This part is the face on each side of a crawler's centre frame to which a track frame is bolted. In mm, x runs from mid-length rearward and z from the ground. On its inner side are a 60 × 100 tube at z 250 to 350, from x -1010 to 548, and a box between x 548 and 708 whose lid lies at z 444; a front plate at x -1010 reaches up to z 405. M16 bolts pass at z 232, x -985, -895, -660, -440, -220, -110, 0, 160, 310, 425, 590 and 666, and at z 300, x -110, -20, 180 and 510. Two 16 mm dowels are pressed in at z 232, x -780 and 490. Hoses need a 56 × 108 slot centred at x 634, z 316. Each lower bolt pulls 9 kN. The mills take 1.5 m. Yearly need: 200.

I use one S355 plate for the whole length, so that the tube, box and front plate all pass their load into the same bolted face. It is 25 mm thick. A lower bolt pulls 18 mm below the tube: 9 kN × 18 mm on a 100 mm strip gives only 16 MPa, so the face stays flat, and the dowels get a long seat.

The outline follows the neighbours. Its lower edge is at z 215, 17 mm below the bolts. The top is level with the tube at z 350, rises to 405 at the front plate and to 444 under the box's lid. The hose slot has 12 mm corners.

At 1,722 mm the plate does not fit the mill. It is laser-cut and welded in a jig; only then are the 17.5 mm bolt holes drilled and the dowel holes reamed, so that welding distortion does not move them.

CAD program (build123d, mm):

```python
"""Flange plate, drawn lying flat: x is as in the brief, y is the height from the ground (the brief's z), and z is the thickness. The rail is the 60 x 100 tube."""

from build123d import *

CLEARANCE = {6: 6.6, 8: 9, 10: 11, 12: 13.5, 14: 15.5, 16: 17.5, 20: 22}
FRAME_TOP = 412
UNION_Z = 316
WALL_SLOT = (56, 108, 12)
WALL_SLOT_X = 634
FLANGE_T, FLANGE_BOTTOM, FLANGE_FRONT, FLANGE_STEP = 25, 215, -1010, 528
RAIL_H = 100
RAIL_TOP = 350
RAIL_Z = RAIL_TOP - RAIL_H / 2
BOX_FRONT = 548
BOX_REAR = 708
BOX_TOP = 454
BOX_T = 10
FRAME_BOLT = 16
FRAME_BOLT_Z = 232
DOWEL_D = 16
FRAME_BOLTS = [(x, FRAME_BOLT_Z) for x in (-985, -895, -660, -440, -220, -110, 0, 160, 310, 425, 590, 666)]  # under the rail, where the track's load pulls
RAIL_BOLTS = [(x, RAIL_Z) for x in (-110, -20, 180, 510)]  # through the rail, against the side loads of a turn
DOWELS = [(x, FRAME_BOLT_Z) for x in (-780, 490)]
FRONT_TOP = 405


def plate(outline, thickness, holes=(), radius=0):
    """A flat piece on z = 0. holes: (x, y, diameter)."""
    with BuildPart() as part:
        with BuildSketch() as sketch:
            Polygon(*outline, align=None)
            if radius:
                fillet(sketch.vertices(), radius)
            for x, y, d in holes:
                with Locations((x, y)):
                    Circle(d / 2, mode=Mode.SUBTRACT)
        extrude(sketch.sketch, amount=thickness, dir=(0, 0, 1))
    return part.part


def with_hose_slot(blank, centre, slot, thickness):
    with BuildPart() as part:
        add(blank)
        with BuildSketch():
            with Locations(centre):
                RectangleRounded(*slot)
        extrude(amount=thickness, mode=Mode.SUBTRACT)
    return part.part


def frame_holes(bolt_d, dowel_d):
    return [(x, z, bolt_d) for x, z in FRAME_BOLTS + RAIL_BOLTS] + [(x, z, dowel_d) for x, z in DOWELS]


BOX_INSIDE_TOP = BOX_TOP - BOX_T

rear = BOX_REAR + 4
outline = [(FLANGE_FRONT, FLANGE_BOTTOM), (rear, FLANGE_BOTTOM), (rear, BOX_INSIDE_TOP), (BOX_FRONT, BOX_INSIDE_TOP), (FLANGE_STEP, FRAME_TOP - 10),
           (FLANGE_STEP, RAIL_TOP), (FLANGE_FRONT + 160, RAIL_TOP), (FLANGE_FRONT + 50, FRONT_TOP), (FLANGE_FRONT, FRONT_TOP)]

result = with_hose_slot(plate(outline, FLANGE_T, frame_holes(CLEARANCE[FRAME_BOLT], DOWEL_D)), (WALL_SLOT_X, UNION_Z), WALL_SLOT, FLANGE_T)
```
